Turning this part by 35° either way sets a lighter's flame, by squeezing a pad below it more or less. Heights run from the rim of the brass cup that it works in, which is tapped M6 x 0.5 for 7.8 mm and drilled 5.5 mm to a depth of 8.6 mm. Inside the part slides the nozzle, with a 3.9 mm piston, an O-ring of 0.8 mm cord in a 2.56 mm groove, and a 2.6 mm stem that leaves at the top. A spring 3.6 mm outside pushes up with 4 to 6 N and ends at +3.1 mm. A valve seat with a 4.03 mm plug and a 4.7 mm shoulder closes the part at -8.2 mm. A thumb wheel with a 5.4 mm bore, 3.8 mm high, sits on it from +0.9 mm, and a lifting plate rests on its top at +4.8 mm. The flame is first set on the bench, burning, before the wheel is on. 100,000 a year.

One hollow screw can hold the whole valve, so the burner is gas-tight before the wheel goes on. It is 13 mm long, with a 4 mm chamber that squeezes the nozzle's O-ring by a tenth and grips the seat's plug by 0.03 mm. The mouth opens to 4.4 mm as a lead-in for the O-ring. At the top a 1.7 mm roof with a 2.7 mm hole lets the stem out and holds the spring.

Outside, the lowest 2 mm is a plain nose of 5.3 mm, because the tap's lead leaves no full thread that deep in the cup. The M6 x 0.5 thread moves the pad by 0.05 mm in 35°. It ends in a shoulder, where the wheel stops, and above that the screw is knurled at 5.43 mm to grip the wheel.

The stem fills the centre, so bench setting needs a forked key: a slot 1 mm wide and 0.6 mm deep crosses the top. I turn the screw from free-cutting C360 brass, with the chamber and lead-in cut in one chucking, and mill the slot last.

The model, in FreeCAD:

```python
"""Adjusting screw, upright, with z = 0 at its lower end, 8.2 mm below the cup's rim.

The heights that its length comes from, such as BURNER_TOP, run from the lighter's underside, where the cup's rim is at 72.2.
"""

import FreeCAD as App
import Part
from FreeCAD import Vector

AXLE = Vector(-13, 83.5, 0)
WEB_Z = -6.5
TANK_D = 16
VALVE_THREAD = 6
PILOT_NOSE_D = 5.3
EDGE = 0.2
VALVE_SPRING = dict(wire=0.4, outer=3.6, active_coils=4, free_length=6.7, fitted_length=4.2)
FLAME_WHEEL_Z = 73.1
FLAME_SEAT_D = 5.4
PRESS = 0.03
CHAMBER_D, MOUTH_D, LEAD_IN, ROOF, ADJUSTER_NOSE_L, KEY_W, KEY_DEEP = 4, 4.4, 0.6, 1.7, 2, 1, 0.6  # slotted for a forked key
LIP_H = 0.45
PLUG_L = 2.4
FOOT_L = 2.7
PISTON_L = 0.5
GLAND_L = 1
NOZZLE_HOLE = 2.7
SEAL_L = 1.2
SEAL_POCKET = 1
SEAL_SQUEEZE = 0.15
BURNER_TOP = AXLE.y + WEB_Z
PISTON_TOP = FOOT_L + GLAND_L + PISTON_L
NOZZLE_Z = BURNER_TOP - ROOF - VALVE_SPRING["fitted_length"] - PISTON_TOP
SEAL_Z = NOZZLE_Z + SEAL_POCKET - SEAL_L
ADJUSTER_Z = SEAL_Z + SEAL_SQUEEZE - LIP_H - PLUG_L
ADJUSTER_L, THREAD_TOP = BURNER_TOP - ADJUSTER_Z, FLAME_WHEEL_Z - ADJUSTER_Z

mouth = Part.makeCone(MOUTH_D / 2, CHAMBER_D / 2, LEAD_IN)
slot = Part.makeBox(TANK_D, KEY_W, 2 * KEY_DEEP, Vector(-TANK_D / 2, -KEY_W / 2, ADJUSTER_L - KEY_DEEP))

thread = Part.makeCylinder(VALVE_THREAD / 2, THREAD_TOP - ADJUSTER_NOSE_L, Vector(0, 0, ADJUSTER_NOSE_L))
thread = thread.makeChamfer(EDGE, [min(thread.Edges, key=lambda e: e.CenterOfMass.z)])

# knurled
seat = Part.makeCylinder((FLAME_SEAT_D + PRESS) / 2, ADJUSTER_L - THREAD_TOP, Vector(0, 0, THREAD_TOP))
seat = seat.makeChamfer(EDGE, [max(seat.Edges, key=lambda e: e.CenterOfMass.z)])

# nose
nose = Part.makeCylinder(PILOT_NOSE_D / 2, ADJUSTER_NOSE_L)

# spring chamber and nozzle hole
chamber = Part.makeCylinder(CHAMBER_D / 2, ADJUSTER_L - ROOF)
nozzle_hole = Part.makeCylinder(NOZZLE_HOLE / 2, ADJUSTER_L)

screw = thread.fuse(seat).fuse(nose)
screw = screw.cut(chamber).cut(nozzle_hole).cut(mouth).cut(slot)

result = screw.removeSplitter()
Part.show(result)
```
